All supplies of a robot arm plug in at one plate on the rear of its base. Please lay it out.

Datum: plate centre, seen from behind. The base offers a flat rim in a 188 x 140 mm recess, with M5 threads at x ±85, y ±61 and a clear window of 156 x 120 mm.

It carries:
- a power inlet: body 107 x 35, flange 140 x 43, M4 screws at 130 x 32;
- a signal inlet: body 56 x 35, flange 80 x 43, M4 at 70 x 32;
- a battery case: body 58 square, flange 72 square, M4 at 64 square;
- an M14 x 1 bulkhead air fitting, 17 mm across flats;
- the robot's M6 earth stud, so the plate must conduct.

Plugs are pushed and pulled by hand at every change of site, in shops with coolant mist. We need 1,000 a year.

Five items must share a 156 x 120 mm window, and the plate must conduct and take threads. A flat S355 plate, 184 x 136 x 4 mm, does this without inserts. It is laser-cut, which suits the odd openings, then tapped and zinc-plated.

The power inlet is the widest, so it takes the top, centred at y 35. Below it the battery case sits left at (-42, -24) and the signal inlet right at (36, -10). The flanges clear each other by 1.5 to 2 mm. The air fitting at (8, -43) and the earth stud at (50, -43) use the strip that is left under the signal inlet.

Openings are 1 mm larger than the bodies, so the screws locate the units. At 4 mm, the M4 threads have more than five turns and the M6 and M14 x 1 threads four. The corners have an 8 mm radius to suit the recess.

CAD program (build123d, mm):

```python
"""Connector plate."""

from math import ceil, radians, tan
from typing import NamedTuple
from build123d import *

BED_T = 18  # the anchor bolts stand out this far under the base
PITCH = {3: 0.5, 4: 0.7, 5: 0.8, 6: 1, 8: 1.25, 10: 1.5}
TAP_DRILL = {3: 2.5, 4: 3.3, 5: 4.2, 6: 5, 8: 6.8, 10: 8.5}
CLEARANCE = {3: 3.4, 4: 4.5, 5: 5.5, 6: 6.6, 8: 9, 10: 11}
COUNTERBORE = {3: 6.5, 4: 8, 5: 10, 6: 11, 8: 15, 10: 18}
DRILL_POINT = 140
X = Vector(1, 0, 0)
Y = Vector(0, 1, 0)


def facing(way, x=0, y=0, z=0, first=None):
    """A place at x, y, z whose own z points along way."""
    return Location(Plane((x, y, z), x_dir=first or (Y if abs(way.X) > 0.9 else X), z_dir=way))


def corners_of(at, length, width):
    return [at * Pos(i * length / 2, j * width / 2, 0) for i in (-1, 1) for j in (-1, 1)]


class Screws(NamedTuple):
    """A set of socket cap screws. grip: from the head to the first thread. places: the heads, in the frame of link."""

    name: str
    d: int
    length: int
    grip: float
    link: Location
    places: list


class Inlet(NamedTuple):
    """A heavy-duty panel connector. modules: the contacts' diameter, columns and rows in each of its inserts."""

    flange: tuple
    body: tuple
    holes: tuple
    modules: list


ORIGIN = Location()
ROBOT = Pos(0, 0, BED_T) * Rot(0, 0, 180)
PANEL_X, PANEL_Z, PANEL_W, PANEL_H, PANEL_RIM, PLATE_T = -165, 140, 184, 136, 14, 4
PANEL_AT = facing(-X, PANEL_X, 0, PANEL_Z, first=-Y)
POWER_SPOT = (0, 35)
SIGNAL_SPOT = (36, -10)
INLET_T = 4
POWER_INLET = Inlet((140, 43), (107, 35), (130, 32), [(4, 1, 3)] * 3 + [(2.5, 2, 3)] * 2 + [(1.6, 3, 4)])
SIGNAL_INLET = Inlet((80, 43), (56, 35), (70, 32), [(1.6, 6, 4)])
BATTERY_SPOT = (-42, -24)
BATTERY_BODY = 58
BATTERY_HOLES = 64
AIR_SPOT = (8, -43)
AIR_THREAD = 14
EARTH_SPOT = (50, -43)
PANEL_SCREWS = Screws(
    "Connector plate screw", 5, 12, PLATE_T, ROBOT,
    corners_of(PANEL_AT * Pos(0, 0, PLATE_T), PANEL_W - PANEL_RIM, PANEL_H - PANEL_RIM),
)
INLETS = [(POWER_INLET, POWER_SPOT), (SIGNAL_INLET, SIGNAL_SPOT)]
BATTERY_AT = PANEL_AT * Pos(*BATTERY_SPOT, PLATE_T)
INLET_SCREWS = Screws("Inlet screw", 4, 8, INLET_T, ROBOT, [
    p for inlet, middle in INLETS for p in corners_of(PANEL_AT * Pos(*middle, PLATE_T + INLET_T), *inlet.holes)
])
BATTERY_SCREWS = Screws("Battery cap screw", 4, 10, 6, ROBOT, corners_of(BATTERY_AT * Pos(0, 0, 6), BATTERY_HOLES, BATTERY_HOLES))
EARTH_SCREWS = Screws("Earth screw", 6, 12, 0, ROBOT, [PANEL_AT * Pos(*EARTH_SPOT, PLATE_T)])


def outline(points, radius=0):
    """A face through (u, v) or (u, v, corner radius)."""
    with BuildSketch() as sketch:
        Polygon(*[p[:2] for p in points], align=None)
        for p in points:
            if r := p[2] if len(p) > 2 else radius:
                fillet(sketch.vertices().sort_by_distance((*p[:2], 0))[0], r)
    return sketch.face()


def turned(profile):
    return Solid.revolve(Plane.XZ * outline(profile), 360, Axis.Z)


def rod(radius, z0, z1, bore=0):
    return turned([(bore, z0), (radius, z0), (radius, z1), (bore, z1)])


def cut_at(places, tool, frame=ORIGIN):
    """frame: where the piece lies among the places."""
    with Locations(*[frame.inverse() * p for p in places]):
        add(tool, mode=Mode.SUBTRACT)


def point_of(diameter):
    return diameter / 2 / tan(radians(DRILL_POINT / 2))


def thread_depth(screws):
    return ceil(screws.length - screws.grip + 1.5 * PITCH[screws.d])


def under_thread(d):
    """How much deeper than its thread a blind hole is drilled."""
    return ceil(4 * PITCH[d]) / 2


def clearance_holes(screws, frame=ORIGIN, sink=0):
    """sink: the height of a counterbore over the head's seat."""
    r, wide = CLEARANCE[screws.d] / 2, COUNTERBORE[screws.d] / 2
    top = [(r, 0), (wide, 0), (wide, sink), (0, sink)] if sink else [(r, 0), (0, 0)]
    cut_at(screws.places, turned([(0, -screws.grip), (r, -screws.grip), *top]), frame)


def tapped_holes(screws, frame=ORIGIN, through=0):
    """Blind, or through a wall of that thickness."""
    r, core, top = screws.d / 2, TAP_DRILL[screws.d] / 2, -screws.grip
    end = top - thread_depth(screws)
    floor = end - under_thread(screws.d)
    blind = [(0, floor - point_of(2 * core)), (core, floor), (core, end), (r, end), (r, top), (0, top)]
    cut_at(screws.places, rod(r, top - through, top) if through else turned(blind), frame)


with BuildPart() as plate:
    with BuildSketch():
        RectangleRounded(PANEL_W, PANEL_H, 8)
        for inlet, middle in INLETS:
            with Locations(middle):
                RectangleRounded(inlet.body[0] + 1, inlet.body[1] + 1, 2, mode=Mode.SUBTRACT)
        with Locations(BATTERY_SPOT):
            RectangleRounded(BATTERY_BODY + 1, BATTERY_BODY + 1, 12, mode=Mode.SUBTRACT)
    extrude(amount=PLATE_T)
    cut_at([Pos(*AIR_SPOT, 0)], rod(AIR_THREAD / 2, 0, PLATE_T))
    clearance_holes(PANEL_SCREWS, PANEL_AT)
    for screws in (INLET_SCREWS, BATTERY_SCREWS, EARTH_SCREWS):
        tapped_holes(screws, PANEL_AT, through=PLATE_T)

result = plate.part
```
